- Keeps a road wheel away from the chassis on a fixed 20 mm axle.
- Inner neighbour: a steel lug, its face square to the axle. Datum is this face.
- Outer neighbour: the nylon hub of the wheel, starting 21 mm from the datum. Its end face is 40 mm across, with a 20.2 mm bore. The hub turns; the axle doesn't.
- The wheel must keep a little end play.
- Side thrust: up to 400 N when the machine is dragged sideways.
- Wet-mopped and dusty floors.
- Yearly need: 1,200.

This is a plain ring, so it is cut from stock tube: 25 mm outside with a 2 mm wall. The 21 mm bore slips over the 20 mm axle without machining.

At 20.5 mm long it leaves 0.5 mm of the 21 mm space as end play for the hub. The ring's end has an area of about 145 mm², so 400 N of side thrust presses on the nylon with 2.8 MPa. It stays well inside the hub's 40 mm face.

The material is S235. The sawn ends are tumbled, because a burr would cut into the turning hub. Zinc plating protects the ring without the thickness of a paint film, which would wear off at the hub.

The part in CadQuery (millimetres):

```python
"""Axle spacer."""

import cadquery as cq

RAIL = 40
RAIL_Y = 180
LUG_T = 5
ROAD_Y = 226

d = 25
wall = 2
length = ROAD_Y - RAIL_Y - RAIL / 2 - LUG_T - 0.5

result = cq.Workplane("XY").circle(d / 2).circle(d / 2 - wall).extrude(length)
```
